- One keeper holds each end of two hinge pins under a boat's hopper: 12,000 a year.
- Datum: the flat roof of a recess, which faces down, and the pin's axis below it.
- The pin is 3 mm thick and lies against the roof, its axis 1.5 mm below.
- A boss in the roof, 8 mm inboard of the axis and 6 mm from the recess's end wall, has a pilot hole for a 2.9 mm thread-forming screw.
- Along the pin, 12 mm lie between the recess's end wall and the end of the door. The door should float about 0.5 mm there.
- Outboard, the recess's side wall is 9.3 mm from the axis.
- Door and bait pull the pin down with about 3 N.
- Splashed by lake water. The pin must come out for service.

The roof already stops the pin upward, so the keeper only has to close the other side. Its groove is open at the top, 3.08 mm wide, and as deep as the pin: screwed up, the flange meets the roof just as the pin does. An open groove also comes straight out of the mould, where a closed bore would need a slide.

The flange is 3 mm thick, but the groove cuts through all of it. A block under the groove therefore reaches down to 5.2 mm and leaves about 2.2 mm of ABS below the pin. That is ample for 3 N.

At pin level the part is just over 11 mm long, so it fits between end wall and door and also sets the door's float. It is the same fore and aft, and turned half round it fits the other side. One mould thus makes all four. A single screw holds it, and the pin in the groove keeps it from turning.

The model, in CadQuery:

```python
"""Pin keeper. Holds one end of a hinge pin up against the roof of the bay, which lies at z = 0."""

import math
import cadquery as cq

SCREW_HOLE = 3.2
HINGE_X = 36
PIN_D = 3
KEEPER_SCREW_X = 28
KEEPER_W = 11.4
FLANGE_T = 3


def slope(degrees):
    return math.tan(math.radians(degrees))


def tapered(w, l, r, z0, z1, draft, at=(0, 0)):
    """A rounded rectangle w x l at z0 that widens toward z1 by its draft."""
    grow = abs(z1 - z0) * slope(draft)
    start = cq.Sketch().rect(w, l).vertices().fillet(r)
    end = cq.Sketch().rect(w + 2 * grow, l + 2 * grow).vertices().fillet(r + grow)
    return (
        cq.Workplane("XY", origin=(*at, z0))
        .placeSketch(start, end.moved(cq.Location(cq.Vector(0, 0, z1 - z0))))
        .loft(ruled=True)
    )


def keeper_groove():
    r = PIN_D / 2 + 0.04
    h = 3
    foot = r - h * slope(3)
    return (
        cq.Workplane("XZ", origin=(0, 0, -PIN_D / 2))
        .circle(r)
        .extrude(4 * KEEPER_W, both=True)
        .polyline([(-foot, 0), (foot, 0), (r, h), (-r, h)])
        .close()
        .extrude(4 * KEEPER_W, both=True)
    )


arm = HINGE_X - KEEPER_SCREW_X
keeper = (
    tapered(arm + 8.6, KEEPER_W - 0.2, 1.5, -FLANGE_T, 0, 1, (-arm / 2, 0))
    .union(tapered(7.6, KEEPER_W - 0.4, 1.2, -PIN_D - 2.2, -FLANGE_T, 1))
    .cut(keeper_groove())
    .copyWorkplane(cq.Workplane("XY"))
    .pushPoints([(-arm, 0)])
    .hole(SCREW_HOLE)
)

result = keeper
```
